Design the earthed outer skin of a 25 kV elbow plug, 50,000 a year. Sizes count from where the probe axis X crosses the cable axis Z. Inside lies a live core, 43 mm across along X with its back at x = 18, and 33 mm across along Z; at least 8 mm of insulation will be injected round it through this skin. The skin starts at x = −119, under a sleeve of 69 mm bore that ends at −82.5. It ends at z = −105, where a spigot 54 mm across and 15 long enters, with a 51 mm bore. A steel eye with a 5.3 mm blade, 38.4 high, spans x = 28.5 to 69.7. Its feet are 48 mm across, its window runs from x = 44.2 to 64.8, and a hot stick pulls it with 2.2 kN. A test cap grips a 36 mm collar facing +X at x = 40, z = −65, round a 30 mm boss.

The skin must conduct, flex as the live core is fed round its bend and hold the steel, so I injection-mould conductive EPDM round the eye. The arm is 69 mm outside with a 3 mm wall at its front, which thickens toward x = −32 because the mandrel has draft. A 0.5 mm swell marks where the sleeve ends.

Behind the dome the rubber is solid for 10.5 mm, from x = 26.5 to 37. The feet lie inside it with 5.8 mm of rubber behind them to take the pull. Rubber covers the blade by 2.3 mm a side and its edges by 0.8 mm, which leaves a window 22 mm high for the hook. Two stepped pins hold the steel in the mould and leave 5 mm holes in the rubber.

The leg's bore steps from 51 to 54 mm, so the spigot butts on a shoulder and lies flush. A flanged port on top, with a 10 mm upright bore whose pin can draw, lets the insulation in.

The model, in CadQuery:

```python
"""Shield. Its origin is the middle of the eye, as it shrinks toward the steel."""

import cadquery as cq

WALL = 3
DRAFT = 0.01  # slope of the mandrels
ARM_R, BACK_R, LEG_R = 34.5, 30.5, 29.5
SHIELD_X, CROWN_X, WAIST_X, BACK_X = -119, -32, 22, 37
LEG_BORE_R, DOME_X, DOME_R = 25.5, 26.5, 20  # behind the dome the shield is solid and holds the eye's feet
SWELL_H, SWELL_L = 0.5, 5
CROTCH_R, BLEND_R, EDGE_R = 7, 4, 1.5
RIDGE_R, RIDGE_H, RIDGE_Z = 31, 3, -105
PORT = cq.Location((15.5, 0, 40.5), (0, 1, 0), 20)  # mouth of the injection port
PORT_R, PORT_L, FLANGE_R, FLANGE_H = 10, 22, 12.5, 2.5
PORT_BORE_X, PORT_BORE_R = 13.5, 5  # upright, so that its pin draws
EYE_X, EYE_H, EYE_T, EYE_CHAMFER = 70.5, 40, 10, 8
WINDOW_X, WINDOW_R = 53, 11
WINDOW_ROOT, WINDOW_CORNER = 45, 3.2
CORE_X, CORE_T, CORE_BEND, COVER = 28.5, 2.66, 2.7, 0.8  # two angles of 12 gauge, back to back
CORE_FOOT, CORE_CORNER = 24, 3
KEY_Y, KEY_D, KEY_PITCH = 14.5, 6, 16  # the rubber flows through the feet
STEADY_X, STEADY_D, STEADY_HOLE, STEADY_PITCH = 41.5, 5, 3.2, 28  # stepped pins hold the core in the mould
SPIGOT_R, SPIGOT_L = 27, 15  # butts on a shoulder in the shield, flush with its bore
SLEEVE_X, SLEEVE_L = -127.5, 45
TEST_X, TEST_Z, COLLAR_R = 40, -65, 18
TEST = cq.Location((TEST_X, 0, TEST_Z), (0, 1, 0), 90)
BOSS_R = 15
BOSS_ROOT = 21


def half_section(corners):
    """A sketch through corners (x, z) or (x, z, fillet)."""
    points = [c[:2] for c in corners]
    half = cq.Sketch().polygon(points + points[:1])
    for x, z, radius in (c for c in corners if len(c) == 3):
        half = half.reset().vertices(cq.selectors.NearestToPointSelector((x, z, 0))).fillet(radius)
    return half.reset()


def turned(axis, *corners):
    """A half section on the XZ plane, revolved about "X" or "Z"."""
    axis_end = {"X": (1, 0, 0), "Z": (0, 1, 0)}[axis]
    return cq.Workplane("XZ").placeSketch(half_section(corners)).revolve(360, (0, 0, 0), axis_end)


def placed(body, location):
    return cq.Workplane(obj=body.val().moved(location))


def blended(first, second, radius):
    """Two bodies with a fillet where they meet."""
    outlines = cq.Compound.makeCompound(first.edges().vals() + second.edges().vals())

    def is_joint(edge):
        middle = cq.Vertex.makeVertex(*edge.positionAt(0.5).toTuple())
        return middle.distance(outlines) > 1e-3

    return first.union(second).edges().filter(is_joint).fillet(radius)


def arm_mandrel():
    bore = ARM_R - WALL
    return turned("X", (SHIELD_X, 0), (SHIELD_X, bore), (CROWN_X, bore - DRAFT * (CROWN_X - SHIELD_X)),
                  (DOME_X, BACK_R - WALL - 0.5, DOME_R), (DOME_X, 0))


def leg_mandrel():
    seat = RIDGE_Z + SPIGOT_L
    return turned("Z", (0, RIDGE_Z), (SPIGOT_R, RIDGE_Z), (SPIGOT_R, seat), (LEG_BORE_R, seat),
                  (LEG_BORE_R + DRAFT * seat, 0), (0, 0))


def port_pin():
    return (
        cq.Workplane("XY", origin=(PORT_BORE_X, 0, DOME_R))
        .circle(PORT_BORE_R)
        .extrude(BACK_R, taper=-1)
    )


def collar_pin():
    pin = turned("Z", (0, 0), (BOSS_R, 0), (BOSS_R - DRAFT * BOSS_ROOT, -BOSS_ROOT), (0, -BOSS_ROOT))
    return placed(pin, TEST)


def shield_bores():
    return blended(arm_mandrel(), leg_mandrel(), BLEND_R)


def shield_room():
    return shield_bores().union(port_pin()).union(collar_pin())


def eye_outline(inset):
    """A plate with cut corners and a D-shaped window for the hot stick."""
    end, side = EYE_X - inset, EYE_H / 2 - inset
    root, radius, corner = WINDOW_ROOT - inset, WINDOW_R + inset, WINDOW_CORNER + inset
    return (
        cq.Workplane("XZ")
        .polyline([
            (CORE_X, -side), (end - EYE_CHAMFER, -side), (end, EYE_CHAMFER - side),
            (end, side - EYE_CHAMFER), (end - EYE_CHAMFER, side), (CORE_X, side),
        ])
        .close()
        .moveTo(WINDOW_X, -radius)
        .threePointArc((WINDOW_X + radius, 0), (WINDOW_X, radius))
        .lineTo(root + corner, radius)
        .tangentArcPoint((-corner, -corner))
        .lineTo(root, corner - radius)
        .tangentArcPoint((corner, -corner))
        .close()
    )


def shield_skin():
    seat, beyond = SLEEVE_X + SLEEVE_L, BACK_X + 2 * BLEND_R
    arm = turned("X", (SHIELD_X, 0), (SHIELD_X, ARM_R), (seat, ARM_R), (seat, ARM_R + SWELL_H),
                 (seat + SWELL_L, ARM_R + SWELL_H, BLEND_R), (seat + SWELL_L + WALL, ARM_R, BLEND_R),
                 (CROWN_X, ARM_R, 400), (WAIST_X, BACK_R, 60), (beyond, BACK_R), (beyond, 0))
    leg = turned("Z", (0, 0), (LEG_R, 0), (LEG_R, RIDGE_Z + RIDGE_H), (RIDGE_R, RIDGE_Z + RIDGE_H, 1),
                 (RIDGE_R, RIDGE_Z, 1), (0, RIDGE_Z))
    port = turned("Z", (0, 0), (FLANGE_R, 0, 1), (FLANGE_R, -FLANGE_H, 1), (PORT_R, -FLANGE_H),
                  (PORT_R, -PORT_L), (0, -PORT_L))
    collar = turned("Z", (0, 0), (COLLAR_R, 0, 1), (COLLAR_R, -BOSS_ROOT), (0, -BOSS_ROOT))
    eye = eye_outline(0).extrude(EYE_T / 2, both=True).faces("|Y").edges().fillet(1)
    behind = cq.Workplane("YZ", origin=(BACK_X, 0, 0)).rect(4 * BACK_R, 4 * BACK_R).extrude(4 * BACK_R)
    skin = (
        blended(blended(arm, placed(port, PORT), EDGE_R), leg, CROTCH_R)
        .cut(behind)
        .faces(">X").edges().fillet(WALL)
    )
    return blended(blended(skin, eye, EDGE_R), placed(collar, TEST), EDGE_R)


def steady_pins(d):
    return (
        cq.Workplane("XZ", origin=(STEADY_X, 0, 0))
        .pushPoints([(0, -STEADY_PITCH / 2), (0, STEADY_PITCH / 2)])
        .circle(d / 2)
        .extrude(EYE_T, both=True)
    )


def make_eye_core():
    """An angle: one leg is half of the eye, the other a foot in the shield's back."""
    keys = (
        cq.Workplane("YZ", origin=(CORE_X, 0, 0))
        .pushPoints([(KEY_Y, -KEY_PITCH / 2), (KEY_Y, KEY_PITCH / 2)])
        .circle(KEY_D / 2)
        .extrude(2 * CORE_T, both=True)
    )
    return (
        cq.Workplane("XY")
        .polyline([(CORE_X, 0), (EYE_X, 0), (EYE_X, CORE_T), (CORE_X + CORE_T, CORE_T),
                   (CORE_X + CORE_T, CORE_FOOT), (CORE_X, CORE_FOOT)])
        .close()
        .extrude(EYE_H, both=True)
        .edges(cq.selectors.NearestToPointSelector((CORE_X, 0, 0)))
        .fillet(CORE_BEND + CORE_T)
        .edges(cq.selectors.NearestToPointSelector((CORE_X + CORE_T, CORE_T, 0)))
        .fillet(CORE_BEND)
        .intersect(eye_outline(COVER).extrude(-CORE_FOOT))
        .edges("|X and >Y").chamfer(EYE_CHAMFER)
        .edges("|X and >Y").fillet(CORE_CORNER)
        .edges("|Y and >X").fillet(CORE_CORNER)
        .cut(keys)
        .cut(steady_pins(STEADY_HOLE))
    )


def eye_steel():
    core = make_eye_core()
    return core.union(core.rotate((0, 0, 0), (1, 0, 0), 180))


shield = (
    shield_skin()
    .cut(shield_room())
    .cut(eye_steel())
    .cut(steady_pins(STEADY_D))
    .translate((-WINDOW_X, 0, 0))
)

result = shield
```
